A 40 A breaker pole needs an element that carries the load current and releases the latch when an overload lasts. Positions in mm: x from the pole's left face, u forward from the rail floor, z up from the underside.

- It hangs from a copper bracket whose front face is at u 35.5, x 9.4 to 15.8, flat from z 88 to 92.
- Current arrives through a 10 mm² copper braid, joined to the front at z 71.
- A trip screw of 2.5 diameter faces it at x 12.8, z 64, with a gap of 0.4 when cold. The gap is adjusted later under current.
- When hot, it must push that screw forward by a further 0.55 against about 2 N.
- Heat at 40 A: 3 W at most.
- A neighbouring live part ends at x 6.8; stay 2 clear of it.
- 180,000 a year.

A strip of bimetal that carries the current itself needs no separate heater. It is a plain rectangle blanked from stock, 29.5 by 6.8 by 0.8 mm, brazed to the bracket over its top 4 mm. The side that expands more faces backward, so the free end bends forward.

Current flows through 17 mm of it, from braid to bracket. In a grade of 0.5 µΩm that is 0.5 × 17 / 5.44 = 1.6 milliohm, or 2.5 W at 40 A. A 1.1 µΩm grade would give 5.5 W, well over the limit.

The trip screw sits 24 mm below the bracket. At that length, with a modulus of about 170 GPa, the strip's stiffness is some 11 N/mm, so the latch's 2 N takes back only 0.2 mm of its travel. The bending stress at the bracket is 2 N × 24 mm / 0.73 mm³ = 66 MPa.

Its left edge at x 9 stays 2.2 mm from the neighbouring part. The tripping time has to be set by test.

The model, in CadQuery:

```python
"""Main bimetal, drawn from its lower left back corner, which lies at x 9, u 35.5, z 62.5 in the pole; forward is -Y."""

import cadquery as cq

BIMETAL_T = 0.8
BIMETAL_Z = (62.5, 92)
MAIN_BIMETAL_X = (9, 15.8)

span = MAIN_BIMETAL_X

result = (
    cq.Workplane("XZ")
    .rect(span[1] - span[0], BIMETAL_Z[1] - BIMETAL_Z[0], centered=False)
    .extrude(BIMETAL_T)
    .edges("|Y")
    .fillet(0.5)
)
```
